The right forearm of an exhibit robot twists 91.5° each way inside the room beside its hip. Its round cover is in two halves; design the one facing the body.

Distances run down the forearm's axis from the elbow axis, in mm.

- The frame is 38 wide across the halves and 33 deep. Sleeves cross it at 160 and 189. M4 screws from the outer half pass through them and stand 5 out of the frame's side, 19 from the axis.
- The outer half meets this one in the middle plane with a tongue 3 long and 1.1 thick, its outer face 1.4 under the skin.
- A cuff of radius 51 ends at 68 and does not twist.
- At 278, the hand's neck and the frame's end stay within 25 of the axis while the hand tips.
- The hip leaves 57 round the axis.

It bears its own weight at any angle. Indoors; five are needed each year.

Because the cover twists beside a fixed cuff and the hip, it is a body of revolution. It starts 1 mm below the cuff at the same radius, 51, swells to about 52 and tapers to 42 at the wrist, inside the 57 allowed.

The two screws are only 29 mm apart, so they alone would guide the long lower end poorly. A 3 mm saddle at 228 to 231 therefore reaches in from the wall and fits round the frame with 0.3 of play.

Two 14 mm posts bear on the frame's side and hold 6 mm threaded inserts in holes 8 deep. At the seam a 1.1 mm lip, 3 mm long, covers the outer half's tongue.

The lower end is closed but for a 60 mm hole, 5 mm clear of the hand's neck all round.

The wall is 2.5 mm, to spare the arm's drives. PA12 powder printing forms saddle and posts with it; paint follows.

CAD program (build123d, mm):

```python
"""Forearm shell inner."""

import functools
import math
from build123d import *

X, Y, Z = Vector(1, 0, 0), Vector(0, 1, 0), Vector(0, 0, 1)
CUT = Mode.SUBTRACT
CLEAR = {2: 2.4, 2.5: 2.9, 3: 3.4, 4: 4.5, 5: 5.5, 6: 6.6}  # ISO 273 medium
FORE_W, FORE_D, FORE_T, FOREARM = 19, 14, 2.5, 248  # half width, half room between the plates, their thickness, length
FORE_DROP = {"left": 0, "right": 12}  # the covered forearm's frame starts below the elbow's barrel
FORE_POSTS = [(0, -148, FORE_W, 60), (0, -177, FORE_W, 60)]
WALL = 3
ARM_WALL = 2.5
POST_D = 14
INSERT_D = 5
INSERT_L = 6
LAP, LAP_PLAY = 3, 0.3  # at each seam the inner half of one wall laps under the outer half of the other
FORE_SHELL_R = 51
CUFF_Z = -68
SADDLE_Z = -231


def outline(*corners):
    """A flat face through corners (u, v) or (u, v, radius)."""
    points, bends = [Vector(*c[:2]) for c in corners], []
    for k, (corner, p) in enumerate(zip(corners, points)):
        back, on = (points[k - 1] - p).normalized(), (points[(k + 1) % len(points)] - p).normalized()
        half, r = math.acos(back.dot(on)) / 2, corner[2] if len(corner) > 2 else 0
        reach = r / math.tan(half)
        bends.append((p + back * reach, p + (back + on).normalized() * (r / math.sin(half) - r), p + on * reach) if r else (p,))
    edges = []
    for bend, following in zip(bends, bends[1:] + bends[:1]):
        if len(bend) == 3:
            edges.append(Edge.make_three_point_arc(*bend))
        if (following[0] - bend[-1]).length > 1e-6:
            edges.append(Edge.make_line(bend[-1], following[0]))
    return Face(Wire(edges))


def box(u0, v0, u1, v1, r=0):
    return outline((u0, v0, r), (u1, v0, r), (u1, v1, r), (u0, v1, r))


def disc(centre, d):
    return Face(Wire.make_circle(d / 2, Plane((*centre, 0))))


def prism(sketches, axis, start, end, mode=Mode.ADD):
    """Extrudes one sketch or a list of them along "x", "y" or "z"."""
    plane, way = {"x": (Plane.YZ, X), "y": (Plane.XZ, Y), "z": (Plane.XY, Z)}[axis]
    faces = [Pos(way * start) * (plane * f) for f in (sketches if isinstance(sketches, list) else [sketches])]
    extrude(faces, amount=end - start, dir=way, mode=mode)


def aim(point, way, across=None):
    """The place at point whose z axis looks along way."""
    return Location(Plane(origin=point, x_dir=across, z_dir=way))


def spun(profile, at=Location()):
    """A solid of revolution about z from corners (radius, z) or (radius, z, rounding)."""
    return at * Solid.revolve(Plane.XZ * outline(*profile), 360, Axis.Z)


def keep_side(axis, level, side):
    way = {"x": X, "y": Y, "z": Z}[axis]
    split(bisect_by=Plane(origin=way * level, z_dir=way * side), keep=Keep.TOP)


def posted(room, posts, lugs=()):
    """The room in a limb's shell, less the posts that reach in from its sides to the frame, and the lugs that cross it."""
    return room.cut(*[Solid.make_cylinder(POST_D / 2, 90, Plane((side * w, y, z), z_dir=X * side)) for y, z, w, _ in posts for side in (1, -1)],
                    *[Solid.make_cylinder(POST_D / 2, 180, Plane((-90, y, z), z_dir=X)) for y, z, *_ in lugs])


def slab(axis, *levels):
    way = {"x": X, "y": Y, "z": Z}[axis]
    return aim(way * min(levels), way) * Pos(-1500, -1500, 0) * Solid.make_box(3000, 3000, max(levels) - min(levels))


def tongue(form, wall, axis, level, side):
    """Keeps one side of a seam, and the inner half of the wall beyond it. form(depth) is the shell's body, so far under its skin."""
    keep_side(axis, level - side * LAP, side)
    add(slab(axis, level, level - side * (LAP + 1)) - form((wall + LAP_PLAY) / 2), mode=CUT)


def rebate(form, wall, axis, level, side):
    """Keeps one side of a seam, and makes room for the other side's tongue."""
    keep_side(axis, level, side)
    add(slab(axis, level - side, level + side * LAP) & form((wall - LAP_PLAY) / 2), mode=CUT)


def screw_seat(w, length):
    """Where the head of a screw bears that passes through the frame and 5 into the insert beyond."""
    return w + 5 - length


FORE_SHELL_POSTS = [(y, z - FORE_DROP["right"], *screw) for y, z, *screw in FORE_POSTS]


@functools.cache
def forearm_form(depth):
    r, top, end = FORE_SHELL_R - depth, CUFF_Z - 1 + depth, -FOREARM - 30 + depth
    return spun([(0, top), (r, top), (r + 1.5, -180, 350), (r - 9, end, 10 - depth), (0, end)], Rot(0, 0, 90))


@functools.cache
def forearm_shell():
    """A saddle in each half sits on the frame, and keeps the wrist end in line"""
    w, d = FORE_W + LAP_PLAY, FORE_D + FORE_T + LAP_PLAY
    with BuildPart() as saddles:
        prism([box(side * 13, -d - 4, side * 60, d + 4) for side in (1, -1)], "z", SADDLE_Z, SADDLE_Z + WALL)
        prism(box(-w, -d, w, d), "z", SADDLE_Z, SADDLE_Z + WALL, CUT)
    with BuildPart() as shell:
        add(forearm_form(0))
        add(posted(forearm_form(ARM_WALL), FORE_SHELL_POSTS).cut(saddles.part), mode=CUT)
        prism(disc((0, 0), 60), "z", -FOREARM - 40, -FOREARM - 20, CUT)
    return shell.part


shell = forearm_shell()
form = forearm_form
wall = ARM_WALL
posts = FORE_SHELL_POSTS
side = 1
tongued = -1

with BuildPart() as half:
    add(shell)
    (tongue if side == tongued else rebate)(form, wall, "x", 0, side)
    for y, z, w, length in posts:
        if side > 0:
            prism(disc((y, z), INSERT_D), "x", w, w + INSERT_L + 2, CUT)
        else:
            prism(disc((y, z), CLEAR[4]), "x", screw_seat(w, length), LAP, CUT)
            prism(disc((y, z), 8), "x", -120, screw_seat(w, length), CUT)

result = half.part
```
